We want one pinion for two jobs on the welding carriages: raising the torch column and moving the carriage across.

Both racks are module 2, 20 degrees, 20 mm wide and 20 mm high, with the pinion's axis 38 mm from the rack's back. Both gearboxes have a 14 mm shaft with a seat 31 mm long and a 5 x 5 x 25 mm key to DIN 6885. Nothing holds the pinion endwise except what you provide.

The lift needs 1.5 kN at the teeth, 2.4 kN at peak. The cross drive peaks at 1 kN, but only 16 mm of the face is in mesh there. Speeds stay below 35 mm/s. There is flux dust, and grease by hand. 24 pieces a year.

The rack's pitch line lies 18 mm from its back, so the pitch radius is 20 mm. At module 2 that means 20 teeth.

**Face:** with 18 mm, the lift's peak gives 2,400 / (18 x 2 x 0.32) = 208 MPa at the tooth root. 42CrMo4 carries that without case hardening. The teeth are thinned by 0.2 mm for backlash.

**Hub:** the key is 25 mm long, more than the face, so a hub of 13 mm brings the length to the full 31 mm seat. The hub also takes an M5 set screw, a quarter turn from the keyway, which holds the pinion endwise. Its diameter of 30 mm is below the tooth root at 35 mm, so the hob runs out freely, and 5.7 mm of metal remains over the keyway.

The blank is turned, the keyway broached and the teeth hobbed. Half-millimetre lead-ins at both ends of the bore help it onto the shaft.

CAD program (CadQuery, mm):

```python
"""Slide pinion."""

import math
import cadquery as cq

PINION_TEETH, BACKLASH = 20, 0.2
SLIDE_PINION = dict(m=2, face=18, hub=30, hub_l=13, bore=14, key=(5, 5, 25), screw=5)


def polar(r, angle):
    return r * math.cos(math.radians(angle)), r * math.sin(math.radians(angle))


def bore_profile(d, low, high, lead=0.5):
    """A bore from its upper mouth to its lower, with a lead-in at both."""
    return [(d / 2 + lead, high), (d / 2, high - lead), (d / 2, low + lead), (d / 2 + lead, low)]


def gear_outline(m):
    """Involute teeth of 20 degrees, one of them on +x."""
    pitch = m * PINION_TEETH / 2
    base, root, tip = pitch * math.cos(math.radians(20)), pitch - 1.25 * m, pitch + m

    def roll(r):
        return math.tan(math.acos(base / r)) - math.acos(base / r)

    def half(r):
        return math.degrees((math.pi * m / 2 - BACKLASH) / (2 * pitch) + roll(pitch) - roll(r))

    step = 360 / PINION_TEETH
    outline = cq.Workplane("XY").moveTo(*polar(root, -half(base)))
    for a in (k * step for k in range(PINION_TEETH)):
        outline = (
            outline.lineTo(*polar(base, a - half(base)))
            .threePointArc(polar(pitch, a - half(pitch)), polar(tip, a - half(tip)))
            .threePointArc(polar(tip, a), polar(tip, a + half(tip)))
            .threePointArc(polar(pitch, a + half(pitch)), polar(base, a + half(base)))
            .lineTo(*polar(root, a + half(base)))
            .threePointArc(polar(root, a + step / 2), polar(root, a + step - half(base)))
        )
    return outline.close()


def keyway_top(bore, key):
    """DIN 6885 hub keyway, from the axis."""
    return bore / 2 + {5: 2.3, 8: 3.3, 12: 3.3}[key[0]]


def pinion(m, face, hub, hub_l, bore, key, screw):
    length = face + hub_l
    boss = cq.Workplane("XY", origin=(0, 0, face)).circle(hub / 2).extrude(hub_l)
    shaft = (
        cq.Workplane("XZ")
        .polyline([(0, length), *bore_profile(bore, 0, length), (0, 0)])
        .close()
        .revolve(360, (0, 0, 0), (0, 1, 0))
    )
    keyway = cq.Workplane("XY").box(
        keyway_top(bore, key), key[0], length, centered=(False, True, False)
    )
    screw_hole = (
        cq.Workplane("XZ", origin=(0, hub / 2, face + hub_l / 2))
        .circle(screw / 2)
        .extrude(hub / 2)
    )
    return (
        gear_outline(m)
        .extrude(face)
        .union(boss)
        .cut(shaft)
        .cut(keyway)
        .cut(screw_hole)
    )


result = pinion(**SLIDE_PINION)
```
